Each arm of a six-rotor aircraft plugs into its hub, and this is the arm's half of that joint. The datum is the outer face of the hub's socket. The socket's 40 mm bore runs 31 mm inward, with a 3 mm pin 18.5 mm in, standing 2 mm out of the wall; it lies 45 degrees to one side of the bottom on three sockets and to the other side on three. One design must serve both. A plug holder, 37.1 mm across and 8 long, enters the inner end, with a 2.8 mm rib at the 45-degree place where that socket has no pin. A hand nut, with a 38.6 mm lip and an M45 x 1.5 thread, pulls the joint shut. The arm tube has a 36.4 mm bore, and 33 mm outboard of the face a level 3.1 mm cross hole and a 2.5 mm drain below. The joint carries 29 N m, keeps rain out and is opened daily; 360 a year.

Everything that matters is round and shares one axis, so I turn it from 6061-T6 tube, with nose, groove and flange in one chucking.

The nose is 39.93 mm, 33 long, and leaves 0.07 mm in the bore before anodising. Bare aluminium would gall on aluminium with daily use, so the fits are coated too. A 43 mm flange, 3 thick, seats on the socket's face; it passes through the nut's thread and is caught by the lip.

Two slots, 45 degrees either side of the bottom, let one piece suit both pins. They are 3.1 mm wide and flare to 6 at the mouth, so the pin finds its way in.

A groove with a 37.6 mm floor leaves 1.2 mm for a 1.5 mm O-ring, a 20% squeeze. It lies behind the slots, so they don't break the seal.

The tail, 36.1 mm outside and 34 inside, reaches 40 mm into the tube with 0.15 mm a side for adhesive. 29 N m on its 984 mm³ is 29 MPa. Rivet and drain holes match the tube's.

CAD program (CadQuery, mm):

```python
"""Arm spigot. z = 0 is its inner tip and z points outward along the arm, so the socket's face lies at z = 33; x points down.

Names that end in _R are distances from the aircraft's middle.
"""

import cadquery as cq

RIVET_HOLE = 3.1
KEY_SLOT = 3.1
KEY_MOUTH = 6
KEY_FLARE = 2.5
KEY_SPARE = 0.5
GLUE = 0.15
SOCKET_R = 105
SOCKET_L = 132
NOSE_D, NOSE_L, NOSE_BORE, NOSE_BORE_L = 39.93, 33, 37.4, 16
SPIGOT_FLANGE_D, SPIGOT_FLANGE, SPIGOT_L, SPIGOT_BORE = 43, 3, 76, 34
SPIGOT_R = SOCKET_R + SOCKET_L - NOSE_L
GROOVE_D = 37.6
GROOVE_W = 2
GROOVE_Z = 21
KEY_DEEP = 14.5  # from the spigot's tip to the pin's axis: the pin meets the slot 16 before the arm is home, ahead of the nut's thread and the plug
KEY_ANGLE = 45  # from the underside, to one side for each sense of the rotor's spin; each socket is drilled at both places, and the hole without a pin drains it
ARM_RIVET_R, DRAIN_D = 270, 2.5
ARM_D = 38
ARM_WALL = 0.8


def key_slot(deep, outside):
    """What the slot takes from the +x side of a tube that starts at z = 0: a flared mouth, for a pin that comes to rest at z = deep."""
    end, half, mouth = deep + KEY_SPARE, KEY_SLOT / 2, KEY_MOUTH / 2
    return (
        cq.Workplane(cq.Plane(origin=(0, 0, 0), xDir=(0, 0, 1), normal=(1, 0, 0)))
        .polyline([(end, half), (KEY_FLARE, half), (0, mouth), (-KEY_MOUTH, mouth), (-KEY_MOUTH, -mouth), (0, -mouth), (KEY_FLARE, -half), (end, -half)])
        .threePointArc((end + half, 0), (end, half))
        .close()
        .extrude(outside / 2 + 1)
    )


TAIL_D = ARM_D - 2 * (ARM_WALL + GLUE)
SPIGOT_OUT = [(NOSE_D / 2 - 0.5, 0), (NOSE_D / 2, 1), (NOSE_D / 2, GROOVE_Z), (GROOVE_D / 2, GROOVE_Z), (GROOVE_D / 2, GROOVE_Z + GROOVE_W),
              (NOSE_D / 2, GROOVE_Z + GROOVE_W), (NOSE_D / 2, NOSE_L), (SPIGOT_FLANGE_D / 2, NOSE_L), (SPIGOT_FLANGE_D / 2, NOSE_L + SPIGOT_FLANGE),
              (TAIL_D / 2, NOSE_L + SPIGOT_FLANGE), (TAIL_D / 2, SPIGOT_L - 1), (TAIL_D / 2 - 0.4, SPIGOT_L)]
SPIGOT_IN = [(NOSE_BORE / 2, 0), (NOSE_BORE / 2, NOSE_BORE_L), (SPIGOT_BORE / 2, NOSE_BORE_L + 3), (SPIGOT_BORE / 2, SPIGOT_L)]

spigot = cq.Workplane("XZ").polyline(SPIGOT_OUT + SPIGOT_IN[::-1]).close().revolve(360, (0, 0, 0), (0, 1, 0))

for spin in (-1, 1):
    spigot = spigot.cut(key_slot(KEY_DEEP, NOSE_D).rotate((0, 0, 0), (0, 0, 1), spin * KEY_ANGLE))

rivet_at = (0, 0, ARM_RIVET_R - SPIGOT_R)
spigot = spigot.cut(cq.Workplane("XZ", origin=rivet_at).circle(RIVET_HOLE / 2).extrude(ARM_D, both=True))
spigot = spigot.cut(cq.Workplane("YZ", origin=rivet_at).circle(DRAIN_D / 2).extrude(ARM_D))

result = spigot
```
